- Leads filtered isopropanol from a valve down into a 4 litre bottle, without dripping afterwards.
- Datum: the valve's middle. Its compression end takes 12 mm tube, which stops 25 mm below the datum; the nut ends at 45 mm.
- The bottle's mouth is 380 mm below the datum with the head raised, and 165 mm with it lowered. At 4 litres the liquid stands about 146 mm below the mouth. The lance must stay out of it, as the bottle is being weighed.
- A bought gauze insert, 9 mm across and 6 mm long, is pressed into the tip.
- An M5 set screw bears on the lance 110 mm below the datum. It carries a fume cup and the earth wire that drains the liquid's charge.
- Flow: 8 l/min at up to 3 bar.
- Worst load: 483 N endwise, if the tip strikes a bottle.
- Nothing may shed particles into the liquid. 40 a year.

The liquid is clean and flammable, so the lance must neither shed particles nor hold a charge. Electropolished 316L tube does both jobs. With an 8 mm bore, 8 l/min runs at 2.7 m/s.

The length is 275 mm. Lowered, the tip is 135 mm inside the bottle and about 11 mm above the full level, so it never dips into the liquid being weighed. Raised, it clears the mouth by 80 mm. The price is that the solvent falls into the bottle.

The tip is bored to 9 mm for the gauze, in whose meshes the liquid hangs. A 1 mm chamfer outside leaves a lip 0.5 mm wide, from which drops part easily. Even 483 N, spread round that lip, gives only 32 MPa (over 14.9 mm²).

A groove 5.2 mm wide and 0.7 mm deep locates the set screw. The outside is coated with black PTFE, which sheds drops. The groove is masked so that the earth contact is bare steel, and so are the bore and the end in the valve.

The part in build123d (millimetres):

```python
"""Lance. The origin lies at its upper end, 25 below the valve's middle, and z points up. A plain tube, which the valve's nut grips. It is coated outside with black PTFE, which sheds drops."""

from build123d import *

LOW = (Align.CENTER, Align.CENTER, Align.MIN)
CUT = Mode.SUBTRACT
SIDES = (-1, 1)
HEAD_VALVE_Z = 1525
LANCE_D, LANCE_BORE, LANCE_L, LANCE_LIP = 12, 8, 275, 1
LANCE_STOP = 25
GAUZE_SEAT = 9
GAUZE_L = 6
DISC_Z = 1400
DISC_T = 8
DISC_HUB = (30, 14)
SET_SCREW_Z, LANCE_GROOVE_D, LANCE_GROOVE_W = DISC_Z + DISC_T + DISC_HUB[1] / 2, 10.6, 5.2


def disc(d, z0, z1, mode=Mode.ADD):
    with Locations((0, 0, z0)):
        Cylinder(d / 2, z1 - z0, align=LOW, mode=mode)


groove = [SET_SCREW_Z - HEAD_VALVE_Z + LANCE_STOP + s * LANCE_GROOVE_W / 2 for s in SIDES]
with BuildPart() as lance:
    disc(LANCE_D, -LANCE_L, 0)
    chamfer(lance.edges().filter_by(GeomType.CIRCLE), LANCE_LIP)  # drops part from a narrow lip
    disc(LANCE_D, *groove, CUT)
    disc(LANCE_GROOVE_D, *groove)  # the fume cup's set screw seats here, on bare steel
    disc(LANCE_BORE, -LANCE_L, 0, CUT)
    disc(GAUZE_SEAT, -LANCE_L, GAUZE_L - LANCE_L, CUT)

result = lance.part
```
